A camera head pans on one worm drive and tilts on a second, mirrored one. Both use this wheel. Heights are from the middle of its teeth.
- Steel worm: module 0.7, single start, right-hand in both drives, lead 2.2 mm, pitch diameter 8.4, axis 25.27 mm from the wheel's. Sixty worm turns make one of the wheel.
- The worm is already in place when the wheel goes in along its own axis, into a 45 mm pocket.
- Shaft 12 mm, with a flat 5.08 from its centre.
- Bearings stand at −6 and +21, and their inner rings must be held apart.
- A magnet 3 mm across and 2 deep marks zero on the upper face, at radius 16.5: 76 degrees to one side of the flat for pan, to the other for tilt.
- 2.5 N m, 4 at peak. 40 a year.

Against a steel worm the wheel wants bronze. Sixty teeth give the ratio, and the worm's lead sets their slant at 4.8 degrees.

A throated wheel would wrap round the worm and could not be slid in afterwards. These teeth are plain helical, so the wheel turns its way past the worm as it goes in. The price is a smaller contact patch. At 4 N m the teeth carry 4 / 0.021 = 190 N over a 7 mm face, about 92 MPa at the root if the whole face shares it. The weak spot is the contact: new teeth touch the worm almost at a point, with radii of 7.2 mm along the wheel's flank and 12.4 mm round the worm's, and there 190 N on one tooth presses at about 1400 MPa, and the 120 N of 2.5 N m still at about 1200. Both dent bronze. So each pair must be run in, greased and lightly loaded, until the patch has spread, and its backlash checked again before it carries even 2.5 N m.

One long hub fills the space between the bearings, so no loose spacers are needed. The bore has a flat, which drives without a key.

There are two magnet pockets, at plus and minus 76 degrees. Each wheel uses one, and so one part serves both drives. About 2 mm of rim stays outside them.

The model, in CadQuery:

```python
"""Head wheel."""

import math
import cadquery as cq

LEAD_IN = 0.3  # chamfer on seats, spigots and shaft ends


def polar(r, angle):
    return r * math.cos(math.radians(angle)), r * math.sin(math.radians(angle))


MODULE = 0.7
WORM_D = 8.4
WORM_LEAD = 2.2
BACKLASH = 0.04
WHEEL_FACE = 7
HELIX = math.degrees(math.atan(WORM_LEAD / math.pi / WORM_D))
HEAD_TEETH = 60
HOME_MAGNET = (3, 2)
B6901 = (12, 24, 6)
B6800 = (10, 19, 5)
HOME_POCKETS = [polar(16.5, angle) for angle in (76, -76)]
HEAD_LOW = -15
HEAD_TOP = 31
HEAD_BEARINGS = (-11, 21)


def gear_outline(plane, module, teeth, backlash, helix=0, turn=0):
    """Involute teeth of 20 degrees, with a tooth centred on +x before the turn."""
    pitch_r = module * teeth / 2 / math.cos(math.radians(helix))
    base, root, tip = pitch_r * math.cos(math.radians(20)), pitch_r - 1.25 * module, pitch_r + module

    def involute(r):
        return math.tan(math.acos(min(1, base / r))) - math.acos(min(1, base / r))

    def half(r):
        return math.degrees(math.pi / 2 / teeth - backlash / 2 / pitch_r + involute(pitch_r) - involute(r))

    radii = (root, (root + tip) / 2, tip)
    for k in range(teeth):
        middle = k * 360 / teeth + turn
        rise = [polar(r, middle - half(r)) for r in radii]
        fall = [polar(r, middle + half(r)) for r in reversed(radii)]
        plane = plane.lineTo(*rise[0]) if k else plane.moveTo(*rise[0])
        plane = plane.threePointArc(*rise[1:]).lineTo(*fall[0]).threePointArc(*fall[1:])
    return plane.close()


def worm_teeth(teeth):
    twist = math.degrees(WHEEL_FACE * math.tan(math.radians(HELIX)) / (MODULE * teeth / 2))
    plane = cq.Workplane("XY", origin=(0, 0, -WHEEL_FACE / 2))
    return gear_outline(plane, MODULE, teeth, BACKLASH, HELIX, -twist / 2).twistExtrude(WHEEL_FACE, twist)


def make_head_wheel():  # with a D bore
    low, top = HEAD_BEARINGS[0] + B6800[2], HEAD_BEARINGS[1]
    c = LEAD_IN
    shaft = (
        cq.Workplane("XZ")
        .polyline([
            (0, low),
            (14 / 2 - c, low), (14 / 2, low + c), (14 / 2, -5),
            (18 / 2 - c, -5), (18 / 2, -5 + c), (18 / 2, top - 1 - c), (18 / 2 - c, top - 1),
            (15.5 / 2, top - 1), (15.5 / 2, top - c), (15.5 / 2 - c, top),
            (0, top),
        ])
        .close()
        .revolve(360, (0, 0, 0), (0, 1, 0))
    )

    bore_r, flat = B6901[0] / 2 + 0.01, 5.1
    flat_y = math.sqrt(bore_r**2 - flat**2)
    bore = (
        cq.Workplane("XY", origin=(0, 0, HEAD_LOW))
        .moveTo(flat, flat_y)
        .threePointArc((-bore_r, 0), (flat, -flat_y))
        .close()
        .extrude(HEAD_TOP - HEAD_LOW)
    )

    pockets = (
        cq.Workplane("XY", origin=(0, 0, WHEEL_FACE / 2))
        .pushPoints(HOME_POCKETS)
        .circle((HOME_MAGNET[0] + 0.1) / 2)
        .extrude(-HOME_MAGNET[1])
    )

    return shaft.union(worm_teeth(HEAD_TEETH)).cut(bore).cut(pockets)


result = make_head_wheel()
```
